Design the ring that joins 20 magnets to the hollow shaft of a robot joint's motor, 10,000 a year. The shaft is 52 mm in diameter, of any metal, and is bonded in from either end. The magnets are 8 mm wide, 14 mm long and flat underneath; they stand every 18°, with their undersides 28.55 mm from the axis and 0.1 mm of adhesive beneath. North and south alternate, and each pole sends about 38 µWb each way round to its neighbours, which the ring must carry. Peak torque is 4.5 N m, at speeds up to about 3,000 rpm. Only 0.5 mm of air separates the magnets from the stator, so they must sit true to the bore. The rotor is open to the air and works from -40 to 125 °C.

The shaft may be aluminium, so the ring itself must carry the flux: low-carbon steel, turned from tube and nickel plated against rust.

Adhesive puts the flats at 28.45 mm from the axis, which leaves a wall of 2.45 mm over the 26 mm bore radius. On a length of 15 mm, 38 µWb makes about 1 T before leakage, well below saturation.

Twenty flats are milled, because the magnets are flat underneath and a round seat would leave a wedge of adhesive. An outside diameter of 57.5 mm makes each flat 8.3 mm wide, just over the magnet, with a narrow land between neighbours. The flats are held within 0.03 mm of the bore, to keep the air gap even.

The bore is 52 H7, with 0.5 mm chamfers at both ends to lead the shaft in. At peak torque its bond carries 173 N on about 2,290 mm², or 0.08 MPa, so it needs no key.

CAD program (OpenSCAD, mm):

```openscad
// Rotor ring. The magnets' back iron, with a flat for each magnet.

$fn = 360;

BORE_D = 62.5;
GLUE_LINE = 0.1; // under the magnets
POLES = 20;
AIR_GAP = 0.5;
ROTOR_D = BORE_D - 2 * AIR_GAP;
ROTOR_BORE = 52; // H7, bonded onto the joint's hollow shaft
RING_D = 57.5;
RING_L = 15;
RING_CHAMFER = 0.5;
MAGNET_W = 8;
MAGNET_T = 2.2;
FLAT_X = ROTOR_D / 2 - MAGNET_T - GLUE_LINE;
eps = 0.01;

module chamfered_rectangle(size, c) {
    hull() {
        square([size.x - 2 * c, size.y], center = true);
        square([size.x, size.y - 2 * c], center = true);
    }
}

module wall() {
    translate([(RING_D + ROTOR_BORE) / 4, 0])
        chamfered_rectangle([(RING_D - ROTOR_BORE) / 2, RING_L], RING_CHAMFER);
}

module ring() {
    difference() {
        rotate_extrude() wall();
        for (i = [0 : POLES - 1])
            rotate([0, 0, i * 360 / POLES])
                translate([FLAT_X, -MAGNET_W, -RING_L / 2 - eps])
                    cube([MAGNET_T, 2 * MAGNET_W, RING_L + 2 * eps]);
    }
}

ring();
```
